A reduction wheel in a servo, turning round a fixed support that stands inside it. Heights are from the servo's underside; distances are from the wheel's own axis.
- Driven by a steel pinion 9.0 mm away: 11 teeth, module 0.3, 20°, profile shift +0.4, teeth from 26.2 to 28.8 mm. Reduction 4.45:1.
- Carries the next pinion on its axis: 10 teeth, module 0.4, profile shift +0.4, turned down to 4.4 mm over the teeth from 31.0 to 32.9 mm.
- Fixed support inside: 7.4 mm diameter up to 27.9 mm, then 4.4 mm up to 30.9 mm.
- Neighbours 9.0 mm away: a 13.9 mm wheel below 26.2 mm, a 6.9 mm pinion above 28.9 mm, a 14.5 mm wheel above 33.5 mm.
- 0.22 N m at stall, 740 rpm unloaded, greased.
- 100,000 a year.

The support fills the middle, so the wheel becomes a hat: a toothed rim low down, a sleeve round the support and a roof that carries the pinion.

The rim has 49 teeth and a 1.5 mm face. At stall they carry 0.22 N m / 7.35 mm = 30 N, roughly 230 MPa at the root. 7075 aluminium bears that, and hard anodising protects it against the steel pinion. The teeth are thinned by 0.045 mm, partly to make room for the coating.

The sleeve is 8.0 mm inside, 0.3 mm clear of the support, and 10.2 mm outside, which passes the neighbouring pinion by 0.45 mm. The part is 6.1 mm high and keeps 0.6 mm from the wheels below and above.

The roof is 1.9 mm thick, as long as the pinion's turned-down end. Its hole is broached to the outline of those teeth, so they carry the torque and a 0.015 mm press only holds the two together. The blank is turned, then broached and hobbed.

The part in build123d (millimetres):

```python
"""Wheel 2. Hat-shaped: its rim runs round the fixed support, and its crown carries the next pinion above it.

The rim's underside is at z = 0, which is 26.8 mm above the servo's underside.
"""

from math import acos, cos, pi, radians, sin, tan
from build123d import *

LEAD_IN = 0.3
STAGE_2 = (0.3, 11, 49, 0.02, 0.045)
STAGE_3 = (0.4, 10, 35, 0.01, 0.03)
PRESSURE_ANGLE, ROOT_FILLET = 20, 0.35  # degrees; in modules
SHIFT = 0.4  # pinions are shifted out and wheels in


def pinion_of(stage):
    return stage[0], stage[1], SHIFT, stage[3]


def wheel_of(stage):
    return stage[0], stage[2], -SHIFT, stage[4]


def tip_d(gear):
    module, teeth, shift, _ = gear
    return module * (teeth + 2 + 2 * shift)


GEAR_GAP = 0.6
WHEEL_1_T = 1.0
WHEEL_2_T = 1.5
OUTPUT_T = 4.0
WHEEL_1_Z = 25.2
WHEEL_2_Z = WHEEL_1_Z + WHEEL_1_T + GEAR_GAP
OUTPUT_Z = WHEEL_2_Z + WHEEL_2_T + GEAR_GAP
WHEEL_3_Z = OUTPUT_Z + OUTPUT_T + GEAR_GAP
HAT_D, HAT_BORE_D, HAT_ROOF_T = 10.2, 8.0, 1.9
HAT_H = WHEEL_3_Z - GEAR_GAP - WHEEL_2_Z
SPIGOT_2 = (4.4, 3.8)
PRESS = 0.015  # the spigot's teeth carry the torque, so the press only keeps the wheel on; it closes the pinion's own bore by 0.006 at most
ON_FLOOR = (Align.CENTER, Align.CENTER, Align.MIN)


def polar(r, angle):
    return r * cos(angle), r * sin(angle)


def rim_at(part, z, radius, x=0.0, y=0.0):
    """The circular edges of this radius about (x, y) at height z."""
    return part.edges().filter_by(GeomType.CIRCLE).filter_by(
        lambda e: abs(e.radius - radius) < 0.06 and (e.arc_center - Vector(x, y, z)).length < 0.01)


def half_tooth(gear, r):
    """Half the angle that an involute tooth spans at radius r."""
    module, teeth, shift, thinning = gear
    a = radians(PRESSURE_ANGLE)
    at_r = acos(min(1.0, module * teeth / 2 * cos(a) / r))
    return (pi / 2 + 2 * shift * tan(a) - thinning / module) / teeth + (tan(a) - a) - (tan(at_r) - at_r)


def toothed(gear):
    """The outline of a spur gear, with a tooth on +x."""
    module, teeth = gear[:2]
    tip = tip_d(gear) / 2
    root = tip - 2.25 * module
    blend = ROOT_FILLET * module
    start = max(root + blend, module * teeth / 2 * cos(radians(PRESSURE_ANGLE)))
    flank = [(r, half_tooth(gear, r)) for r in (start, (start + tip) / 2, tip)]
    foot = [(root + blend * (1 - sin(t)), flank[0][1] + blend * (1 - cos(t)) / root) for t in (0, pi / 4, pi / 2)]
    with BuildSketch() as tooth:
        with BuildLine():
            for side in (-1, 1):
                ThreePointArc(*[polar(r, side * half) for r, half in flank])
                ThreePointArc(*[polar(r, side * half) for r, half in foot])
                if start > foot[0][0]:
                    Line(polar(start, side * flank[0][1]), polar(foot[0][0], side * foot[0][1]))
            ThreePointArc(*[polar(tip, side * flank[2][1]) for side in (-1, 0, 1)])
            Polyline(polar(root, foot[2][1]), (root - module, 0), polar(root, -foot[2][1]))
        make_face()
    with BuildSketch() as outline:
        Circle(root)
        with PolarLocations(0, teeth):
            add(tooth.sketch)
    return outline.sketch


def serration(gear, spigot):
    """Corners of the broached hole that grips a pinion's turned-down teeth."""
    outer, inner = (spigot[0] - PRESS) / 2, spigot[1] / 2
    flank = [(r, half_tooth(gear, r)) for r in (inner, (inner + outer) / 2, outer)]
    tooth = [(r, -half) for r, half in flank] + [(outer, 0)] + [(r, half) for r, half in reversed(flank)]
    return [polar(r, 2 * pi * k / gear[1] + a) for k in range(gear[1]) for r, a in tooth]


with BuildPart() as wheel:
    with BuildSketch():
        add(toothed(wheel_of(STAGE_2)))
    extrude(amount=WHEEL_2_T)
    Cylinder(HAT_D / 2, HAT_H, align=ON_FLOOR)
    chamfer(rim_at(wheel, HAT_H, HAT_D / 2), LEAD_IN)
    Cylinder(HAT_BORE_D / 2, HAT_H - HAT_ROOF_T, align=ON_FLOOR, mode=Mode.SUBTRACT)
    with BuildSketch():
        Polygon(*serration(pinion_of(STAGE_3), SPIGOT_2), align=None)
    extrude(amount=HAT_H, mode=Mode.SUBTRACT)

result = wheel.part
```
